Two of these pole rings lie back to back between the coils of a small stepper motor, one turned over about the y axis. One part number must serve both places: 1,800,000 a year.

Datum: the plane where the two backs meet, on the motor's axis, with poles toward +z. There are eight poles, the first 5.625 degrees from +x. A facing ring has its poles midway between ours; its plate is 4.3 mm from our front face. The magnet inside is 10 mm across, and the bobbin round the poles sits on our front face and has a 12 mm bore with a 0.4 mm chamfer at each end.

The steel can has a 26.8 mm bore, slit at -y by a window 14.7 mm wide. Flux must pass into it. A terminal block 12.3 mm wide passes through both plates from y = -10 outward. A bobbin lug 3.8 mm wide, from y = 10.9 outward, reaches 0.9 mm into the pair and must find its angle there.

Flux and volume both point to a progressive stamping in 0.5 mm galvanised steel. Two plates make 1 mm, enough depth for the 0.9 mm lug.

The claws are cut from the bore and bent up, with inner faces 5.25 mm from the axis: 0.25 mm of air to the magnet. Neighbouring claws of the two rings are only about 2.1 mm apart at their centres, so straight claws 2.8 mm wide would collide. These taper to 1.0 mm, and their tips stop 0.7 mm short of the facing plate.

The outline is 26.84 mm across. It springs the slit can open by 0.04 mm, which centres the plate and closes the flux path. Two spurs stand between the window's edges with 0.05 mm a side.

Two 1.5 mm pips and two 1.6 mm holes mirror each other about the y axis, so a turned-over copy locks into the first. A 12.5 mm cut-out clears the block, and a 4 mm notch takes the lug.

CAD program (build123d, mm):

```python
"""Middle claw plate."""

from math import cos, radians, sin
from build123d import *

PLAY = 0.05  # a side, between pieces that are stacked in the can
CAN_D = 28
CAN_T = 0.6
CAN_R = CAN_D / 2
BORE_R = CAN_R - CAN_T
WINDOW_W = 14.7
CLAWS = 8
STEP_ANGLE = 360 / (4 * CLAWS)
PLATE_T, PLATE_BEND = 0.5, 0.4
PLATE_FIT = 0.04  # the plates spring the slit can open by this much, which centres and holds them and closes the flux path
PLATE_R = BORE_R + PLATE_FIT / 2
STATOR_BORE = 10.5
CLAW_H, CLAW_ROOT_W, CLAW_TIP_W = 3.6, 2.8, 1.0
CLAW_RELIEF_R = 6.8
MIDDLE_CLAW_ANGLE = STEP_ANGLE / 2
CUTOUT_W, CUTOUT_Y = 12.5, -8.3
SPUR_X, SPUR_R = WINDOW_W / 2 - PLAY, CAN_R - 2 * PLAY  # two spurs of each plate stand between the window's edges and clock it
KEY_W, KEY_Y = 4, 10.8
LOCATING_R, LOCATING_HOLE_D = 10, 1.6
PIP_D, PIP_H = 1.5, 0.3
MIDDLE_HOLE_ANGLE = 15
UP = (Align.CENTER, Align.CENTER, Align.MIN)


def polar(r, angle, about=(0, 0)):
    return about[0] + r * cos(radians(angle)), about[1] + r * sin(radians(angle))


def flange(t, radius, width, outline):
    """A strip that starts at x = 0, bends up toward +x and ends in an upright outline, given as (y, z)."""
    with BuildPart() as part:
        with BuildSketch(Plane.YZ):
            with Locations((0, t / 2)):
                Rectangle(width, t)
        revolve(axis=Axis((0, 0, t + radius), (0, -1, 0)), revolution_arc=90)
        with BuildSketch(Plane.YZ.offset(radius)):
            Polygon(*outline, align=None)
        extrude(amount=t, dir=(1, 0, 0))
    return part.part


def claw():
    root, tip = PLATE_T + PLATE_BEND, PLATE_T + CLAW_H
    return flange(PLATE_T, PLATE_BEND, CLAW_ROOT_W, [(-CLAW_ROOT_W / 2, root), (CLAW_ROOT_W / 2, root), (CLAW_TIP_W / 2, tip), (-CLAW_TIP_W / 2, tip)])


INNER_BEND_R = STATOR_BORE / 2 + PLATE_T + PLATE_BEND  # where a claw that is cut from the bore starts to bend
MIDDLE_HOLES = [polar(LOCATING_R, MIDDLE_HOLE_ANGLE + a) for a in (0, 180)]
MIDDLE_PIPS = [(-x, y) for x, y in MIDDLE_HOLES]


def yoke_sketch(keyed):
    """Outline of a claw plate, with its two spurs and the cut-out for the terminal block."""
    with BuildSketch() as sketch:
        Circle(SPUR_R)
        Rectangle(2 * SPUR_X, CAN_R, align=(Align.CENTER, Align.MAX), mode=Mode.INTERSECT)
        Circle(PLATE_R)
        with Locations((0, CUTOUT_Y)):
            Rectangle(CUTOUT_W, PLATE_R, align=(Align.CENTER, Align.MAX), mode=Mode.SUBTRACT)
        if keyed:
            with Locations((0, KEY_Y)):
                Rectangle(KEY_W, PLATE_R, align=(Align.CENTER, Align.MIN), mode=Mode.SUBTRACT)
        fillet(sketch.vertices().filter_by(lambda v: abs(v.X) < CUTOUT_W / 2 + PLAY or Vector(v).length > SPUR_R - PLAY), PLATE_T / 2)
    return sketch.sketch


claw_angle = MIDDLE_CLAW_ANGLE
holes = MIDDLE_HOLES
pips = MIDDLE_PIPS
keyed = True

tooth = claw()
with BuildPart() as part:
    extrude(yoke_sketch(keyed), amount=PLATE_T)
    with BuildSketch():
        Circle(CLAW_RELIEF_R)
        with PolarLocations(INNER_BEND_R, CLAWS, claw_angle):
            Rectangle(CLAW_RELIEF_R, CLAW_ROOT_W, align=(Align.MIN, Align.CENTER), mode=Mode.SUBTRACT)
        with Locations(*holes):
            Circle(LOCATING_HOLE_D / 2)
    extrude(amount=PLATE_T, mode=Mode.SUBTRACT)
    with PolarLocations(INNER_BEND_R, CLAWS, claw_angle):
        add(tooth, rotation=(0, 0, 180))
    with Locations(*[(x, y, -PIP_H) for x, y in pips]):
        Cylinder(PIP_D / 2, PIP_H, align=UP)
    with Locations(*[(x, y, PLATE_T - PIP_H) for x, y in pips]):
        Cylinder(PIP_D / 2, PIP_H, align=UP, mode=Mode.SUBTRACT)

result = part.part
```
